We build our own servomotors, and this is the body between the front flange and the rear shield, which stand 114 mm apart.

Distances are from the front flange's face. The stator is 115 mm across, lies from 16 to 66 and is bonded in. Its end windings are 104 across and end at 75. The flange centres in 115 mm and the shield in 111 mm, each 3 mm deep.

Four M5 tie screws pass from shield to flange at (±36, ±54). The 130 mm square flange is bolted down by four M8 screws on a 145 mm circle, at 45°. Their 13 mm heads go in from the rear, past the body. A power socket with a 16 mm thread sits 93 back, 13 off the middle of one side.

The motor gives 6.5 N m continuously and must shed its heat. Sealed to IP54. 1,200 a year.

The M8 heads need a clear path along all four corners, which asks for one outline over the full length. An extrusion gives that without milling, and 1,200 a year justify the die. 6063-T6 extrudes well and carries heat out of the stator.

The profile is 130 mm square with a step out of each corner, down to 44 mm from the centre lines. The heads come to 44.8, so they pass. At the flats the wall is 7.5 mm.

After sawing, the front is bored 115 mm for 66 mm and the rest 111 mm. The 2 mm shoulder between them stops the stator at its depth and leaves 3.5 mm round the windings. The same two bores centre flange and shield.

The tie holes are 5.8 mm, loose enough that the bores alone do the centring. One cross hole takes the socket.

The part in OpenSCAD (millimetres):

```openscad
// Main motor housing. z = 0 is the front flange's mounting face. The brief measures from the flange's rear face, where this housing begins, at z = -20; the shield's end is at z = -134.

$fn = 192;
eps = 0.01;

COARSE = 5.8; // ISO 273 coarse, for the motors' M5 tie screws
LEAD = 0.5; // lead-in chamfer

side = 130;
step = 44;
flange = 20;
housing = 114;
ties = [36, 54];
stator = 115;
stack = -86; // the stator's rear end
room = 111;
sockets = -113;
SOCKET_Y = 13;
back = -flange - housing;
thread = 16; // M17 round connector

// Hole down from z = 0, with a lead-in if it takes a fit.
module bore(d, depth, lead = 0) {
    translate([0, 0, -depth])
        cylinder(d = d, h = depth + eps);
    if (lead > 0)
        translate([0, 0, -lead])
            cylinder(r1 = d / 2, r2 = d / 2 + lead + eps, h = lead + eps);
}

// Square, with a step out of each corner for the flange's screws.
module housing_outline() {
    inner = 0.08 * side / 2;
    offset(r = 2) offset(delta = -2)
        offset(r = -inner) offset(delta = inner)
            union() {
                square([side, 2 * step], center = true);
                square([2 * step, side], center = true);
            }
}

difference() {
    translate([0, 0, back])
        linear_extrude(housing)
            housing_outline();

    translate([0, 0, back])
        rotate([180, 0, 0])
            bore(room, stack - back + eps, LEAD);
    translate([0, 0, -flange])
        bore(stator, -flange - stack, LEAD);

    for (i = [-1, 1], j = [-1, 1])
        translate([i * ties[0], j * ties[1], -flange])
            bore(COARSE, housing + eps);

    translate([side / 2, SOCKET_Y, sockets])
        rotate([0, 90, 0])
            bore(thread, 20);
}
```
